- Roofs the screws and gear teeth of a robot's lift, and rises with it by 60. People can reach in beside it, so ISO 13854 applies: 25 mm for fingers.
- Datum: the turntable's axis, x to the rear.
- It rises within a shell opening of 670 × 600, corner radii 150 in front and 65 behind.
- The turning deck's underside is 27 above the tops of the pillars that carry this piece.
- Pillars, M4: (−215, ±75), (±95, ±200), (178, ±125).
- A turning ring, 344 across, passes up through the middle. A turning washer, 30 across, passes at (−210, 0).
- A switch, 30 × 18, looks up flush with the top at (−250, −91), its long side square to the radius.
- A bellows with a 20 mm hook-and-loop cuff hangs from the rim.
- 300 a year.

Two finger gaps fix most of this cover. The deck is 27 above the pillars and 25 must stay free, so the sheet can be 2 thick at most. Keeping 25 inside the opening gives 620 × 550, with corners of 125 in front and 40 behind.

I use laser-cut 6061-T6, which is light on the lift. It only has to bear a hand, on eight screws. Button heads would take 2.2 of the 25 below the deck. That would leave 22.8 over each screw, which is 2.2 too little for fingers. So the eight holes have 90° countersinks, 9.2 across, for flush M4 × 8 countersunk screws. In 2 mm sheet these are still 5.2 across at the underside, and the screws' cones reach 0.6 into the pillars. I ask the pillars' designer to countersink their mouths too, to 5.5.

The turning parts get 2 mm of running gap all round: a 348 hole for the ring and a 34 hole for the washer. About 19 mm of sheet remains between the two. The switch sits in a window of 32 × 20, 1 larger on each side. The rim stays plain and flat, so the bellows' cuff can stick to its underside and peel off for greasing.

The model, in CadQuery:

```python
"""Lift cover. Rises with the lift, and roofs its screws and posts and the turntable's teeth."""

import math
import cadquery as cq

WELL_X, WELL_Y, WELL_FRONT_R, WELL_REAR_R = 335, 300, 150, 65  # opening for the lift
FINGER = 25  # the least gap that the deck and the lift's cover leave to what stands still (ISO 13854)
CLEAR = {3: 3.4, 4: 4.5, 5: 5.5, 6: 6.6, 8: 9}
SHEET_T = 2
WASHER_D = 30
MODULE = 3
PINION_TEETH = 20
RING_TEETH = 120
COVER_PILLARS = [(x, s * y) for x, y in ((-215, 75), (-95, 200), (95, 200), (178, 125)) for s in (-1, 1)]
RUNNING_GAP = 2
COVER_SINK = 9.2  # M4 countersunk heads lie flush, to keep FINGER free under the deck
TURN_R = MODULE * (PINION_TEETH + RING_TEETH) / 2
SPACER_D = 344
SWITCH = (30, 18, 10)
ZERO_R = 266
ZERO_ANGLE = 200


def polar(r, angle, z=0):
    return r * math.cos(math.radians(angle)), r * math.sin(math.radians(angle)), z


switch_opening = (
    cq.Workplane("XY", origin=polar(ZERO_R, ZERO_ANGLE))
    .transformed(rotate=(0, 0, ZERO_ANGLE - 90))
    .rect(SWITCH[0] + 2, SWITCH[1] + 2)
    .extrude(SHEET_T)
    .edges("|Z")
    .fillet(2)
)

cover = (
    cq.Workplane("XY")
    .box(2 * (WELL_X - FINGER), 2 * (WELL_Y - FINGER), SHEET_T, centered=(True, True, False))
    .edges("|Z and <X")
    .fillet(WELL_FRONT_R - FINGER)
    .edges("|Z and >X")
    .fillet(WELL_REAR_R - FINGER)
    .cut(switch_opening)
    .faces(">Z")
    .workplane(origin=(0, 0, SHEET_T))
    .hole(SPACER_D + 2 * RUNNING_GAP)
    .pushPoints([(-TURN_R, 0)])
    .hole(WASHER_D + 2 * RUNNING_GAP)
    .pushPoints(COVER_PILLARS)
    .cskHole(CLEAR[4], COVER_SINK, 90)
)

result = cover
```
